Beside a robot's floor rail, a raised sheet tray carries the energy chain. This member runs lengthwise under the tray and ties its posts together, one to each bed module.

- Module length 2,400 mm; the next module starts 2 mm beyond.
- Four posts, 31.75 mm square, stand with their centres at 45, 765, 1,485 and 2,205 mm from one end. Their tops are 31.75 mm below the tray's underside.
- At each post a 31.75 mm square arm butts against the member's side, flush with the tray's underside.
- Tray, chain and lines weigh about 25 kg a metre.
- Posts, arms and tray are welded on; the tray is stainless steel 304, the rest mild steel. The frame is painted afterwards.
- A ribbed plastic plug, for 31.75 mm square tube with a 25.75 mm bore, is then pushed into the end away from the next module.
- 600 needed a year.

The posts and arms that meet this member are 31.75 mm square, and the gap between post tops and tray is 31.75 mm too. Square tube of that size fills the gap exactly and gives each arm a side of its own height to butt against. The corners are rounded to 4 mm, so the flat of that side is 23.75 mm high: the arm's top and bottom walls meet the curves, as do two walls of each post, and the weld fills the grooves there. On top it is ground flush for the tray. It is mild steel S235, which welds to the posts and takes the frame's paint. The stainless tray is welded to it with 309L filler.

Strength doesn't decide the section. Between posts 720 mm apart the bending moment is 25 x 9.81 x 0.72² / 8 = 16 N m, and the tube's section modulus of 2,840 mm³ keeps the stress near 6 MPa. The 3 mm wall is there for welding.

The tube is sawn square to 2,400 mm, the full length of the module, so the 2 mm gap to the next one stays open. It has no holes.

The part in build123d (millimetres):

```python
"""Tray stringer."""

import math
from build123d import *

BED_L = 2400
POST = 31.75
POST_WALL = 3
POST_R = 4


def prism(sketch, z0, z1, on=Plane.XY, taper=0, mode=Mode.ADD):
    extrude(on.offset(z0) * sketch, abs(z1 - z0), on.z_dir * math.copysign(1, z1 - z0), taper=taper, mode=mode)


def shape(points, radii=()):
    """A polygon with a radius at each corner that has one."""
    with BuildSketch() as sketch:
        area = sum(a[0] * b[1] - b[0] * a[1] for a, b in zip(points, [*points[1:], points[0]]))
        Polygon(*(points if area > 0 else points[::-1]), align=None)
        for point, r in zip(points, radii):
            if r:
                fillet(sketch.vertices().sort_by_distance((*point, 0))[0], r)
    return sketch.sketch


def oblong(xs, ys, r=0):
    return shape([(xs[0], ys[0]), (xs[1], ys[0]), (xs[1], ys[1]), (xs[0], ys[1])], r if isinstance(r, tuple) else [r] * 4)


def pad(w, h, r=0):
    return oblong((-w / 2, w / 2), (-h / 2, h / 2), r)


w = POST
h = POST
wall = POST_WALL
r = POST_R
length = BED_L

with BuildPart() as tube:
    prism(pad(w, h, r), 0, length)
    prism(pad(w - 2 * wall, h - 2 * wall, r - wall), 0, length, mode=Mode.SUBTRACT)

result = tube.part
```
